Top of a running robot's trunk: air muscles hang from it, and cords catch the robot by it. Datum: midway between the hips, x left, y backward, z up; millimetres. Both sides are alike.

- Four carbon spine tubes, 20 diameter, at x ±16, y 11 and 39, end at z 470. A 4 × 28 mm pin crosses each along x at z 430.
- Muscles' 12 mm webbing loops, their width along x, y and x, pull down: 2,520 N at (22, 104, 474), 1,780 N at (68, 6, 471), 750 N at (64, -56, 460).
- A 6 mm cord passes through at (162, 37, 488); one side alone may take 1,200 N upward.
- An electronics case, 190 × 84, stands centred at y 34 on z 493. M3 screws, in heat-set inserts 4 across and 6 long: x -82, -2, 44 and 80 at y 9 and 59; x 21 at y 20 and 48.
- A 25 mm marker ball with a 6 mm bore is centred at (105, -20, 466).
- One a year.

Muscles and cords pull at eight places in different directions, and only one frame is needed. Sintered PA12 lets lugs, braces and deck grow together without tooling.

A block round the four tubes takes them 52 mm deep, 2.6 diameters, for bonding and cross pins. The 8 mm deck above it carries the case.

Each webbing loop goes round a 14 mm bar printed between two lugs 13 mm apart, so it cannot wander. Under 2,520 N the bar bends at about 2,520 × 13 / 8 / 269 = 15 MPa. The two stronger muscle groups get lugs 12 mm thick, the third 9 mm.

The cord's arm is 18 mm thick and deepens toward the spine. Its weakest section is 42 mm from the eye, where it is 34 mm deep: 1,200 × 42 / (18 × 34² / 6) = 15 MPa. The eye's bore is 14 mm with edges rounded by 3 mm, to spare the cord.

The part in FreeCAD (millimetres):

```python
"""Shoulder frame."""

import math
import FreeCAD as App
import Part
from FreeCAD import Vector

HIP_X = 80
SPLAY = 7  # each leg hangs this far out from plumb
LEFT, RIGHT = 1, -1
SIDES = (LEFT, RIGHT)
HIP = App.Placement(Vector(HIP_X, 0, 0), App.Rotation(Vector(0, 1, 0), -SPLAY))  # x outward along the pitch axis, z up the thigh
TUBE_D = 20
TUBE_SEAT = 20.2
BONE_PIN_L = 28
BONE_PIN_HOLE = 4.3
SPINE_X = 16
SPINE_Y = (11, 39)
SPINE_TOP = 470
SPINE = [(side * SPINE_X, y) for side in SIDES for y in SPINE_Y]
SPINE_WALL = 5
SPINE_PIN_IN = 12
BAR_D = 14
LUG_R = 10
LUG_T = 9
HEAVY_LUG_T = 12
LUG_GAP = 13

FRONTAL = App.Rotation(Vector(0, 0, 1), -90)  # a frame whose y runs outward and whose x runs forward
LOIN = App.Placement(Vector(HIP_X, 0, 0), App.Rotation(Vector(0, 1, 0), -2))
FLANK = App.Placement(Vector(0, 6, 0), FRONTAL)
# where each muscle group hangs from, in the y-z plane of its frame
GLUTEUS = (104, 478)
ILIOPSOAS = (-56, 460)
ABDUCTOR = (68, 471)
SHOULDER_FOOT, DECK_FOOT, DECK_TOP, DECK_SIZE = 418, 485, 493, (176, 76)
DECK_WINDOW, DECK_WINDOW_X, DECK_WINDOW_Y = (22, 10), 62, (22, 50)
EYE, EYE_R, EYE_BORE, EYE_T = (162, 37, 488), 15, 14, 18  # a fall's 1200 N on an eye bends its arm at 15 MPa
CASE_Y = 34
COMPUTER_X = -42
COMPUTER_HOLES = (80, 50)
POWER_X = 62
POWER_HOLES = (36, 50)
IMU_X, IMU_HOLES = 21, 28
MARKER_D, PEG_D, PEG_IN = 25, 6, 10
SHOULDER_MARKER = (106, -20, 466)


def polar(radius, degrees, centre=(0, 0)):
    return (centre[0] + radius * math.cos(math.radians(degrees)), centre[1] + radius * math.sin(math.radians(degrees)))


def plate(points, way):
    """A closed outline, extruded along a vector."""
    return Part.Face(Part.makePolygon(points + points[:1])).extrude(way)


def belt_line(x, circles):
    """The shape that a belt takes round circles (y, z, radius), listed anticlockwise, in the y-z plane at x."""
    pairs = list(zip(circles, circles[1:] + circles[:1]))
    normals = [math.degrees(math.atan2(b[1] - a[1], b[0] - a[0]) - math.acos((a[2] - b[2]) / math.dist(a[:2], b[:2]))) for a, b in pairs]
    edges = []
    for (a, b), normal, before in zip(pairs, normals, normals[-1:] + normals[:-1]):
        arc = [Vector(x, *polar(a[2], before + (normal - before) % 360 * f, a)) for f in (0, 0.5, 1)]
        edges.append(Part.Arc(*arc).toShape())
        edges.append(Part.makeLine(arc[2], Vector(x, *polar(b[2], normal, b))))
    return Part.Face(Part.Wire(edges))


def anchor(frame, bar, lug_line, thickness=LUG_T):
    """Two lugs, shaped like a belt round lug_line, with a bar between them that a strap or cord is looped round."""
    lugs = [belt_line(x, lug_line).extrude(Vector(thickness, 0, 0)) for x in (LUG_GAP / 2, -LUG_GAP / 2 - thickness)]
    length = LUG_GAP + thickness
    rod = Part.makeCylinder(BAR_D / 2, length, Vector(-length / 2, *bar), Vector(1, 0, 0))
    return rod.fuse(lugs).removeSplitter().transformed(frame.toMatrix())


def rounded_box(size, height, radius, centre, z):
    """A box on z with rounded upright edges."""
    box = Part.makeBox(size[0], size[1], height, Vector(centre[0] - size[0] / 2, centre[1] - size[1] / 2, z))
    return box.makeFillet(radius, [e for e in box.Edges if abs(e.Vertexes[0].Z - e.Vertexes[1].Z) > height / 2])


CASE_POSTS = [(x + i * holes[0] / 2, CASE_Y + j * holes[1] / 2) for x, holes in ((COMPUTER_X, COMPUTER_HOLES), (POWER_X, POWER_HOLES)) for i in (-1, 1) for j in (-1, 1)]
IMU_POSTS = [(IMU_X, CASE_Y + j * IMU_HOLES / 2) for j in (-1, 1)]


def spine_block(z, height, wall=SPINE_WALL):
    """The section that holds all four tubes."""
    size = (2 * SPINE_X + TUBE_D + 2 * wall, SPINE_Y[1] - SPINE_Y[0] + TUBE_D + 2 * wall)
    return rounded_box(size, height, TUBE_D / 2, (0, sum(SPINE_Y) / 2), z)


SPINE_PIN_Z = SHOULDER_FOOT + SPINE_PIN_IN


def make_shoulder_frame():
    """The deck under the case, with the anchors of the three trunk groups a side and an arm for each cord."""
    eye_side = EYE[1] - EYE_T / 2
    arm_line = [(0, SHOULDER_FOOT + 2), (100, DECK_FOOT - 36), (EYE[0], EYE[2] - 14), (EYE[0], EYE[2] + 3), (104, DECK_TOP - 2), (0, DECK_TOP - 2)]
    frame = plate([Vector(x, eye_side, z) for x, z in arm_line], Vector(0, EYE_T, 0))
    eye_base = Vector(EYE[0], eye_side, EYE[2])
    frame = frame.fuse(Part.makeCylinder(EYE_R, EYE_T, eye_base, Vector(0, 1, 0))).removeSplitter()
    frame = frame.cut(Part.makeCylinder(EYE_BORE / 2, EYE_T, eye_base, Vector(0, 1, 0)))
    frame = frame.makeFillet(3, [e for e in frame.Edges if isinstance(e.Curve, Part.Circle) and abs(e.Curve.Radius - EYE_BORE / 2) < 0.001])

    brace_way = Vector(50, -42, 0).normalize()
    brace_normal = Vector(-42, -50, 0).normalize()
    brace_line = [(0, 441), (64, 455), (64, 478), (30, DECK_TOP - 2), (0, DECK_TOP - 2)]
    brace_points = [Vector(6, 2, z) + brace_way * along - brace_normal * 7 for along, z in brace_line]
    rear_line = [(44, SHOULDER_FOOT + 6), (56, SHOULDER_FOOT + 6), (64, 434), (64, 470), (72, DECK_FOOT), (44, DECK_FOOT)]
    joint_line = [(70, 456), (100, 474), (100, 484), (70, DECK_TOP)]
    peg_x = SHOULDER_MARKER[0] - MARKER_D / 2
    for piece in (
        anchor(FLANK, ABDUCTOR, [(10, 444, 6), (*ABDUCTOR, LUG_R + 2), (83, 487, 3), (10, 487, 4)], HEAVY_LUG_T),
        anchor(LOIN, ILIOPSOAS, [(*ILIOPSOAS, LUG_R), (-8, 456, 4), (-6, 487, 4), (-18, 487, 4)]),
        plate(brace_points, brace_normal * 14),  # brace
        anchor(HIP, GLUTEUS, [(52, 432, 6), (*GLUTEUS, LUG_R + 1), (74, 486, 6), (52, 485, 4)], HEAVY_LUG_T),
        plate([Vector(0, y, z) for y, z in rear_line], Vector(47, 0, 0)),
        plate([Vector(0, y, z) for y, z in joint_line], Vector(8, 0, 0)),  # joins the two inner lugs
        Part.makeBox(peg_x - 76, 9, 9, Vector(76, SHOULDER_MARKER[1] - 4.5, SHOULDER_MARKER[2] - 4.5)),
        Part.makeCylinder(PEG_D / 2, PEG_IN, Vector(peg_x, *SHOULDER_MARKER[1:]), Vector(1, 0, 0)),
    ):
        frame = frame.fuse(piece).removeSplitter()
    frame = frame.fuse(frame.mirror(Vector(0, 0, 0), Vector(1, 0, 0))).removeSplitter()

    deck_t = DECK_TOP - DECK_FOOT
    deck = rounded_box(DECK_SIZE, deck_t, 6, (0, CASE_Y), DECK_FOOT)
    deck = deck.cut([rounded_box(DECK_WINDOW, deck_t, 4, (side * DECK_WINDOW_X, y), DECK_FOOT) for side in SIDES for y in DECK_WINDOW_Y])
    frame = frame.fuse(deck).removeSplitter()
    frame = frame.fuse(spine_block(SHOULDER_FOOT, DECK_FOOT - SHOULDER_FOOT)).removeSplitter()

    tubes = [Part.makeCylinder(TUBE_SEAT / 2, SPINE_TOP - SHOULDER_FOOT, Vector(x, y, SHOULDER_FOOT)) for x, y in SPINE]
    sinks = [Part.makeCone(TUBE_SEAT / 2 + 0.8, TUBE_SEAT / 2, 0.8, Vector(x, y, SHOULDER_FOOT)) for x, y in SPINE]
    pin_end = SPINE_X + BONE_PIN_L + 2
    pins = [Part.makeCylinder(BONE_PIN_HOLE / 2, 2 * pin_end, Vector(-pin_end, y, SPINE_PIN_Z), Vector(1, 0, 0)) for y in SPINE_Y]
    posts = [Part.makeCylinder(2, deck_t, Vector(x, y, DECK_FOOT)) for x, y in CASE_POSTS + IMU_POSTS]
    return frame.cut(tubes).cut(sinks).cut(pins).cut(posts).removeSplitter()


result = make_shoulder_frame()
Part.show(result)
```
